- Joins a camera head to its tilt shaft and carries the motor's magnets.
- Datum: the machined face of the head's boss, positive toward the arm.
- The boss has a 20.4 mm bore that opens into the head, and three M2 threads at 12.3 mm radius, 120° apart.
- A still tube, 18 mm outside, reaches from the arm into the boss. The bearing in its end begins at -6.5 mm.
- A hollow shaft of 11.03 mm must be held beyond that bearing.
- The magnet ring is 30.56 mm outside and 5 mm high, with its middle at 6.2 mm. It leaves 0.25 mm to the stator, whose windings begin at 3 mm. M2 heads are 1.6 mm high.
- The arm's well is 33.2 mm wide.
- People shove the head: 60 N across the axis, at -67.5 mm.
- It must carry magnetic flux. 20,000 a year.

The still tube reaches inside the head, so the cup has to go round it. It becomes a stepped piece: a wide rim for the magnets, a floor on the boss, and a deep nose into the bore. Turned from free-cutting steel and nickel plated, it carries the flux, and the seats can be held true to one another.

The nose is 20.36 mm outside and 18.8 mm inside. It centres the cup in the boss and clears the tube by 0.4 mm. Its end wall, from -8 to -7 mm, stops 0.5 mm short of the bearing. A hub continues to -10.5 mm and gives the pressed shaft 3.2 mm of seat behind a lead-in of 0.3 mm.

The shove passes through that 1 mm end wall. It puts 60 N x 60 mm = 3.6 N m on it, about 20 N/mm round the hub; over 1.9 mm of web that bends it to some 120 MPa, well within the steel.

The flange is 1 mm thick, so screw heads end 0.4 mm below the windings; its bending at the screws is to be tested. The magnet wall is 0.9 mm, and the rim is 32.4 mm across.

CAD program (build123d, mm):

```python
"""Tilt rotor cup."""

import math
from collections import namedtuple
from build123d import *

Bearing = namedtuple("Bearing", "name d width flange_d flange_t inner_d")
F6700 = Bearing("F6700ZZ", 15, 4, 16.5, 0.8, 11.6)
Motor = namedtuple("Motor", "stator stack bearing floor nose screw_r lift")
SMALL = Motor(28, 4, F6700, 1, 0, 11.5, 2)
DEEP = SMALL._replace(nose=8, screw_r=12.3)  # the head overhangs the tilt drive, whose bearings so stand 14.6 apart
AIR_GAP, MAGNET_T, CUP_WALL, NOSE_WALL, NOSE_GAP, PILOT_D, PILOT_L = 0.25, 1.05, 0.9, 0.8, 0.4, 15, 2.5
STACK_GAP = 3.2
TUBE_WALL = 1.5
SHAFT_SEAT = 11
PILOT_SLIP = 0.04
ROTOR_ANGLES = (60, 180, 300)
CLEAR_D = 2.4
LEAD_IN = 0.3
UP = (0, 0, 1)
CUT = Mode.SUBTRACT


def polar(radius, degrees):
    return radius * math.cos(math.radians(degrees)), radius * math.sin(math.radians(degrees))


def seats(points, z, way=UP, on=Plane.XY):
    """A plane at each point, its z looking out of the work."""
    return [Plane(on.location * Plane((x, y, z), x_dir=(1, 0, 0), z_dir=way).location) for x, y in points]


def stack_at(motor):
    return motor.floor + STACK_GAP


def tube_r(motor):
    return motor.bearing.d / 2 + TUBE_WALL


def pilot_r(motor):
    """A cup with a nose is centred by that, the others by their hub."""
    return tube_r(motor) + NOSE_GAP + NOSE_WALL if motor.nose else PILOT_D / 2


def hub_end(motor):
    return -motor.nose - PILOT_L


def rotor_points(motor):
    return [polar(motor.screw_r, angle) for angle in ROTOR_ANGLES]


def magnet_r(motor):
    return motor.stator / 2 + AIR_GAP + MAGNET_T


def cup_r(motor):
    return magnet_r(motor) + CUP_WALL


def turned(points, on=Plane.XY, mode=Mode.ADD):
    """Revolves an outline of (radius, height) about the plane's z."""
    with BuildSketch(Plane(on.location * Plane.XZ.location)) as outline:
        Polygon(*points, align=None)
    revolve(outline.sketch, Axis(on.origin, on.z_dir), mode=mode)


def ring(inner, outer, low, high, on=Plane.XY, mode=Mode.ADD):
    turned([(inner, low), (outer, low), (outer, high), (inner, high)], on, mode)


def holes(points, d, low, high, on=Plane.XY):
    for seat in seats(points, 0, on=on):
        ring(0, d / 2, low, high, seat, CUT)


def cup_outside(motor):
    """From the hub's end to the rim."""
    hub, pilot, outer, end, nose = (PILOT_D - PILOT_SLIP) / 2, pilot_r(motor) - PILOT_SLIP / 2, cup_r(motor), hub_end(motor), -motor.nose
    steps = [(hub, nose), (pilot - LEAD_IN, nose), (pilot, nose + LEAD_IN)] if motor.nose else []
    return [(hub - LEAD_IN, end), (hub, end + LEAD_IN), *steps, (pilot, 0), (outer, 0), (outer, stack_at(motor) + motor.stack + 0.6)]


def cup_inside(motor):
    """From the rim to the shaft's bore."""
    inner, step, well = magnet_r(motor), stack_at(motor) - 0.5, tube_r(motor) + NOSE_GAP
    steps = [(well, motor.floor), (well, motor.floor - motor.nose)] if motor.nose else []
    return [(inner, cup_outside(motor)[-1][1]), (inner, step), (inner - 0.5, step), (inner - 0.5, motor.floor), *steps, (SHAFT_SEAT / 2, motor.floor - motor.nose)]


motor = DEEP

with BuildPart() as cup:
    turned([*cup_outside(motor), *cup_inside(motor), (SHAFT_SEAT / 2, hub_end(motor) + LEAD_IN), (SHAFT_SEAT / 2 + LEAD_IN, hub_end(motor))])
    holes(rotor_points(motor), CLEAR_D, 0, motor.floor)

result = cup.part
```
